A geared motor turns a robot's water monitor through a worm and wheel. Design the worm with its shaft. Positions run along the shaft from the mesh.

- The wheel has 52 teeth, normal module 2, for a single right-hand start at 5.5 degrees of lead. It is 62.75 from the worm's axis.
- Two angular contact bearings, 10 x 26 x 8, have their outer faces at 48 on either side.
- The motor, on one side, gives 3.2 N m through a hexagon socket 8 across flats and 7 deep, which starts just beyond the bearing.
- A hand knob goes on the other end. Its blind bore, 10 across, runs from 62 to 80.
- The shaft enters lengthwise through the 26 mm bearing bore.
- The wheel resists with up to 100 N m, and must not drive the worm back.
- 100 a year, greased.

The wheel and centre distance give a pitch diameter of 21, so the thread is 25 over its tips and 16 at the root. That passes the 26 mm bearing bore with 0.5 all round. The thread is 28 long, over four pitches, more than the contact needs.

At 100 N m the wheel pushes along the shaft with 100 / 0.052 = 1.9 kN. Collars of 14 mm take this to the bearings at 40 on either side. I choose 42CrMo4, bought quenched and tempered. It is strong enough and needs no hardening after the thread is cut on the lathe.

The motor end has a milled hexagon, 8 across and 7 long, which slides into the socket without a screw. The other end runs on at 9.9 to 80 and has a 3 mm cross hole to pin the knob.

At 5.5 degrees the worm holds if friction stays above about 0.09. Greased steel on bronze is close to that, so holding under vibration needs a test.

The part in build123d (millimetres):

```python
"""Slew worm."""

import math
from collections import namedtuple
from build123d import *

MODULE = 2
WORM_D = 21
LEAD_ANGLE = math.degrees(math.asin(MODULE / WORM_D))
LEAD = math.pi * MODULE / math.cos(math.radians(LEAD_ANGLE))
Tunnel = namedtuple("Tunnel", "span motor knob motor_l boss")  # from the mesh to the bearings' outer faces, the motor's flange and the knob
SLEW_TUNNEL = Tunnel(48, 64, 80, 130, 44)
LEFT, RIGHT, AFT, FORE, UP, DOWN = (Vector(v) for v in ((1, 0, 0), (-1, 0, 0), (0, 1, 0), (0, -1, 0), (0, 0, 1), (0, 0, -1)))
Profile = namedtuple("Profile", "outside bore edge", defaults=((), 0.5))
Drilled = namedtuple("Drilled", "at way d depth pitch through sink", defaults=(0, True, 0))


def polar(r, degrees):
    return Vector(r * math.cos(math.radians(degrees)), r * math.sin(math.radians(degrees)))


def outline(corners, plane=Plane.XY):
    """A polygon; a third number rounds that corner."""
    with BuildSketch(plane) as sketch:
        Polygon(*[tuple(c)[:2] for c in corners], align=None)
        for x, y, radius in (c for c in corners if isinstance(c, tuple) and len(c) == 3):
            fillet(sketch.vertices().sort_by_distance((x, y, 0))[0], radius)
    face = sketch.sketch.face()
    return face if face.normal_at().dot(plane.z_dir) > 0 else -face


def plate(width, length, radius, centre=(0, 0), plane=Plane.XY):
    return outline([(centre[0] + i * width / 2, centre[1] + j * length / 2, radius) for i, j in ((-1, -1), (1, -1), (1, 1), (-1, 1))], plane)


def steps(z, *runs):
    """A turned contour from z upward. A run is (diameter, to), (from diameter, to diameter, to), or that with an arc's radius."""
    points = []
    for run in runs:
        d0, d1, to, radius = (run[0], *run, 0) if len(run) == 2 else (*run, 0)[:4]
        if not points or points[-1][0] != d0:
            points.append((d0, z, 0))
        points.append((d1, to, radius))
        z = to
    return points


def chamfered(contour, edge, sign):
    """The contour with a lead-in on each square corner that looks toward an end; sign is -1 in a bore."""
    out = []
    for k, (d, z, radius) in enumerate(contour):
        cut = None
        for way in (1, -1):
            along, behind = contour[k + way : k + way + 1] if k + way >= 0 else [], contour[:k] if way > 0 else contour[k + 1 :]
            if d and along and along[0][0] == d and all(sign * (d - p[0]) > 0 for p in behind) and (not behind or contour[k - way][1] == z):
                size = min(edge, abs(along[0][1] - z) / 3, abs(d - contour[k - way][0]) / 5 if behind else edge)
                cut = [(d - 2 * sign * size, z, 0), (d, z + way * size, 0)][::way] if size > 0.1 else None
        out += cut or [(d, z, radius)]
    return out


def section(profile):
    """Half the section of a turned piece, on the XZ plane."""
    outside = chamfered(profile.outside, profile.edge, 1)
    bore = chamfered(profile.bore or steps(outside[0][1], (0, outside[-1][1])), profile.edge, -1)
    spot = lambda p: Vector(p[0] / 2, 0, p[1])
    edges = [Edge.make_line(spot(a), spot(b)) for a, b in ((bore[0], outside[0]), (outside[-1], bore[-1])) if a[:2] != b[:2]]
    for contour in (outside, bore):
        for a, b in zip(contour, contour[1:]):
            p, q = spot(a), spot(b)
            if b[2]:
                bulge = b[2] - math.sqrt(b[2] ** 2 - (q - p).length ** 2 / 4)
                edges.append(Edge.make_three_point_arc(p, (p + q) / 2 + AFT.cross(q - p).normalized() * bulge, q))
            else:
                edges.append(Edge.make_line(p, q))
    return Face(Wire.combine(edges)[0])


def drilled(d, places, way, depth, through=True, sink=0):
    return [Drilled(Vector(p), Vector(way).normalized(), d, depth, 0, through, sink) for p in places]


def drill(holes):
    """Cuts the holes in the part that is being built. A blind thread's core hole runs on for three pitches."""
    tools = [Solid.make_cylinder(h.d / 2, h.depth + 0.5, Plane(h.at - h.way * 0.5, z_dir=h.way)) for h in holes]
    tools += [Solid.make_cylinder((h.d - h.pitch) / 2, h.depth + 3 * h.pitch, Plane(h.at, z_dir=h.way)) for h in holes if h.pitch and not h.through]
    add(tools, mode=Mode.SUBTRACT)
    for h in holes:
        if h.sink:
            lead_in(h.d, h.at, h.way, (h.sink - h.d) / 2)


def lead_in(d, mouth, way, size):
    """Chamfers the mouth of a bore that runs along way."""
    add(Solid.make_cone(d / 2 + size, d / 2, size, Plane(Vector(mouth), z_dir=Vector(way))), mode=Mode.SUBTRACT)


def hexagon(across_flats, z=0):
    return outline([polar(across_flats / math.sqrt(3), 60 * k) for k in range(6)], Plane.XY.offset(z))


K6 = 0.01
BEARING_7000 = (10, 26, 8)


def mill_hexagon(across_flats, start, end):
    """Cuts six flats on the shaft that is being built."""
    extrude(plate(40, 40, 1, plane=Plane.XY.offset(start)) - hexagon(across_flats, start), end - start, mode=Mode.SUBTRACT)


WORM_HALF, WORM_TIP, WORM_ROOT, WORM_HEX, WORM_HEX_L = 14, WORM_D + 2 * MODULE, WORM_D - 2.5 * MODULE, 8, 7
WORM_GAP = LEAD / 2 - 2.5 * MODULE * math.tan(math.radians(20))  # at the root


def worm_blank(tunnel):
    """About the mesh; the motor is toward -z."""
    race = tunnel.span - BEARING_7000[2]
    return Profile(steps(-tunnel.span - WORM_HEX_L - 1, (9.9, -tunnel.span), (10 + K6, -race), (14, -WORM_HALF), (WORM_TIP, WORM_HALF), (14, race), (10 + K6, tunnel.span), (9.9, tunnel.knob)), (), 0.4)


def knob_pin(tunnel):
    return drilled(3, [(0, 5, tunnel.knob - 9)], FORE, 10)


tunnel = SLEW_TUNNEL

flare = (WORM_TIP + 1 - WORM_ROOT) / 2 * math.tan(math.radians(20))
gap = outline([(r, s * (WORM_GAP / 2 + w)) for r, w, s in ((WORM_ROOT / 2, 0, -1), (WORM_TIP / 2 + 0.5, flare, -1), (WORM_TIP / 2 + 0.5, flare, 1), (WORM_ROOT / 2, 0, 1))], Plane.XZ)
turn = Solid.sweep(gap, Wire([Edge.make_helix(LEAD, LEAD, WORM_ROOT / 2)]), is_frenet=True)
blank = worm_blank(tunnel)
start = blank.outside[0][1]
with BuildPart() as part:
    revolve(section(blank), Axis.Z)
    for k in range(-3, 3):
        add(Pos(0, 0, k * LEAD) * turn, mode=Mode.SUBTRACT)
    mill_hexagon(WORM_HEX, start, start + WORM_HEX_L)
    drill(knob_pin(tunnel))

result = part.part
```
